A slow robot must notice when its front touches someone, through a soft strip that wraps the whole end. Behind it runs a hollow safety edge, 22 mm high and 16 deep, centred 45 mm above the floor; it trips after 2 mm at 50 N and gives 10 more. Measured from the robot's middle, the edge's outer face is 509.5 mm ahead at the nose and follows a radius of 535.5 round to sides 815 apart. A steel band lies 21 behind that face and begins 36.7 mm up, with a panel 3 thick on it from 62 mm up; round the corners the panel leaves the band and runs out to sides 803 apart. Between the edge and the band lies a steel rail, 4.76 thick and as high as the edge; the strip is bonded to edge and rail and comes off with them. Below the band, the rim of the robot's base plate, 20 to 26.35 high, stands 0.2 further back than the band's face. Ground clearance is 20 mm, and screws at 72 must be hidden. At the sides, from 325 back, the cover's foot at 60 limits the height; the side beams begin at 256.5. Yearly need: 300.

The strip has to pass a light touch on to the edge anywhere along its length, so it must be soft and thin. I make it a hollow skin of EPDM, 2.5 thick, from 20 to 84 high. A solid strip would itself take much of the 50 N.

Its upper wall reaches back to the panel and its lower wall to the rim of the base plate, and both fold as the edge gives way. Inside the skin two ribs, 3 deep, hold the edge between them, so it cannot slip up or down when pushed at an angle. The long outer edges are rounded to 6.

At the sides the strip drops to 59 high under the cover and ends at 258, 1.5 short of the side beam. Above the safety edge these tails are solid.

Compression moulding suits such a long piece at 300 a year. The mould opens along the robot's length, the only way in which the wrapped shape comes free.

The model, in CadQuery:

```python
"""Front bumper."""

import math
import cadquery as cq


def sin(angle):
    return math.sin(math.radians(angle))


def cos(angle):
    return math.cos(math.radians(angle))


def polar(radius, angle, centre=(0, 0)):
    return centre[0] + radius * cos(angle), centre[1] + radius * sin(angle)


LENGTH = 1000
WIDTH = 820
GROUND = 20
END_R, NOSE_BLEND, CORNER_R = 526, 150, 100  # in plan: a circle cut by two sides and two noses
SHELL_FOOT = 60
FASCIA_INSET = 8.5
FASCIA_T = 3
FASCIA_FOOT = 62
CARRIER_INSET = FASCIA_INSET + FASCIA_T
ROLL_FLAT = 5  # straight between two rolled arcs
BUMPER_TOP, BUMPER_END, BUMPER_NOTCH, BUMPER_EDGE, BUMPER_PROUD = 84, 258, 325, 6, 12
BUMPER_WALL, BUMPER_RIB, BUMPER_HOLLOW = 2.5, 3, 336
BUMPER_TAIL = [(-5, 0), (BUMPER_END, 0), (BUMPER_END, SHELL_FOOT - 1), (BUMPER_NOTCH, SHELL_FOOT - 1), (BUMPER_NOTCH + 8, BUMPER_TOP + 1), (-5, BUMPER_TOP + 1)]
EDGE_Z = 45
EDGE_W = 22
RAIL_T = 4.76
RAIL_INSET = CARRIER_INSET - RAIL_T


def pad(length, width, z0, z1):
    return cq.Workplane("XY", origin=(0, 0, z0)).box(length, width, z1 - z0, centered=(True, True, False))


def end_plan(inset, start, z, proud=0):
    """One end of the plan from x = start outward, with short straights between its arcs. It may stand proud from corner to corner."""
    nose_arm, corner_arm = END_R - NOSE_BLEND, END_R + proud - CORNER_R
    first = math.degrees(math.acos((LENGTH / 2 - NOSE_BLEND) / math.hypot(nose_arm, ROLL_FLAT)) + math.atan(ROLL_FLAT / nose_arm))
    last = math.degrees(math.asin((WIDTH / 2 - CORNER_R) / math.hypot(corner_arm, ROLL_FLAT)) - math.atan(ROLL_FLAT / corner_arm))
    arcs = [(polar(ROLL_FLAT, first - 90, polar(nose_arm, first)), NOSE_BLEND + proud, 0, first), ((0, 0), END_R + proud, first, last),
            (polar(ROLL_FLAT, last + 90, polar(corner_arm, last)), CORNER_R, last, 90)]
    mirrored = [((x, -y), radius, -b, -a) for (x, y), radius, a, b in reversed(arcs)]
    plan = cq.Workplane("XY", origin=(0, 0, z)).moveTo(start, inset - WIDTH / 2)
    for centre, radius, a, b in mirrored + arcs:
        r = radius - inset
        plan = plan.lineTo(*polar(r, a, centre)).threePointArc(polar(r, (a + b) / 2, centre), polar(r, b, centre))
    return plan.lineTo(start, WIDTH / 2 - inset).close()


def end_body(inset, start, z0, z1, proud=0):
    return end_plan(inset, start, z0, proud).extrude(z1 - z0)


def bumper_band(inset, start, z0, z1):
    """As end_body at the ends, but parallel to the bumper's face round the corners too."""
    return end_body(inset + BUMPER_PROUD, start, z0, z1, BUMPER_PROUD)


EDGE_FOOT, EDGE_TOP = EDGE_Z - EDGE_W / 2, EDGE_Z + EDGE_W / 2


def bumper_body(inset):
    return (
        end_body(inset, 0, GROUND + inset, BUMPER_TOP - inset, BUMPER_PROUD)
        .faces("<Z or >Z")
        .edges("not <X")
        .fillet(BUMPER_EDGE - inset)
    )


def make_front_bumper():
    """A thin hollow skin that rides on the safety edge, between two ribs, from end to end. The edge trips after 2 mm and gives 10 more."""
    ribs = (
        pad(2 * LENGTH, LENGTH, EDGE_FOOT - BUMPER_WALL, EDGE_TOP + BUMPER_WALL)
        .cut(pad(2 * LENGTH, LENGTH, EDGE_FOOT, EDGE_TOP))
        .cut(end_body(BUMPER_WALL + BUMPER_RIB, 0, GROUND, BUMPER_TOP, BUMPER_PROUD))
    )
    hollow = (
        bumper_body(BUMPER_WALL)
        .cut(pad(2 * BUMPER_HOLLOW, LENGTH, EDGE_TOP, BUMPER_TOP))
        .cut(ribs)
    )
    tail = cq.Workplane("XZ").polyline(BUMPER_TAIL).close().extrude(WIDTH, both=True)
    return (
        bumper_body(0)
        .cut(hollow)
        .cut(bumper_band(CARRIER_INSET, -1, GROUND, BUMPER_TOP))
        .cut(bumper_band(RAIL_INSET, -1, EDGE_FOOT - 0.5, EDGE_TOP + 0.5))
        .cut(end_body(FASCIA_INSET, -1, FASCIA_FOOT - 1, BUMPER_TOP))
        .cut(tail)
    )


result = make_front_bumper()
```
